You are designing the fixed core of an outrunner motor for a spraying drone: it carries the stator and both shaft bearings.

Heights count from the mounting face, z = 0. Below it is a 3 mm roof with a 20 mm eye, four 4.3 mm holes on a 40 mm circle, and a 21 x 10 mm lead slot centred 31 mm from the axis, its length across that radius. The stator has a 30 mm bore and occupies z = 10 to 28; its coils reach down to 7.5 between radii of 28.5 and 38.5 mm. Two 12 x 24 x 6 mm bearings sit at z = 0 to 6 and 24 to 30, with an 18 mm spacer between their outer rings. The rotor's underside turns at z = 32, and its 15.5 mm spigot reaches down to 30. Its magnet ring, 86.4 mm inside, starts at z = 9.

The shaft pulls up with 147 N, and the stator reacts up to 7 N m. Cooling air enters from below the coils. 1,600 a year.

Both bearings must share one axis, so I turn the part from 6061-T6 and bore both 24 mm seats from below in one pass. The bore ends in a 21 mm lip at z = 30. Lift passes through the spacer and upper bearing into that lip: 147 N on 106 mm² is 1.4 MPa. The roof's smaller eye keeps the lower bearing in.

The stator is bonded onto a 29.96 mm tube and rests on a shoulder at z = 10. At 7 N m the bond sees 7,000 / (1,696 x 15) = 0.28 MPa. The tube's wall is 3 mm, and it stops at 31.5, half a millimetre below the rotor.

A 49 mm boss, 7 mm high, gives the four M4 screws their thread. Outside it the flange thins to 2 mm, which leaves 5.5 mm under the coils for air. The flange is 84 mm across and stays well below the magnet ring. The lead slot goes through this thin part, clear of the boss.

The model, in CadQuery:

```python
"""Motor base."""

import math
import cadquery as cq


def corners(x, y):
    return [(x, y), (-x, y), (-x, -y), (x, -y)]


PHASE_X = -31
PHASE_SLOT = (21, 10)
MOTOR_SCREWS = corners(20 / math.sqrt(2), 20 / math.sqrt(2))
BEARING_D = 24
BEARING_W = 6
BEARING_ZS = (0, 24)
BEARING_TOP = BEARING_ZS[1] + BEARING_W
BASE_D, BASE_T, BASE_BOSS = 84, 2, 7
STATOR_BORE = 30
STATOR_Z = 10
BASE_PROFILE = [
    (STATOR_BORE / 2 - 0.5, 31.5), (STATOR_BORE / 2 - 0.02, 31), (STATOR_BORE / 2 - 0.02, STATOR_Z), (16.5, STATOR_Z), (16.5, BASE_BOSS),
    (24, BASE_BOSS), (24.5, BASE_BOSS - 0.5), (24.5, BASE_T), (BASE_D / 2 - 0.5, BASE_T), (BASE_D / 2, BASE_T - 0.5), (BASE_D / 2, 0),
]
BASE_BORE = [(BEARING_D / 2 + 0.5, 0), (BEARING_D / 2, 0.5), (BEARING_D / 2, BEARING_TOP), (10.5, BEARING_TOP), (10.5, 31.5)]


phase_slot = cq.Workplane("XY").center(PHASE_X, 0).slot2D(*PHASE_SLOT, angle=90).extrude(BASE_T)
screw_holes = cq.Workplane("XY").pushPoints(MOTOR_SCREWS).circle(4 / 2).extrude(BASE_BOSS)

result = (
    cq.Workplane("XZ")
    .polyline(BASE_PROFILE + BASE_BORE)
    .close()
    .revolve(360, (0, 0, 0), (0, 1, 0))
    .cut(phase_slot)
    .cut(screw_holes)
)
```
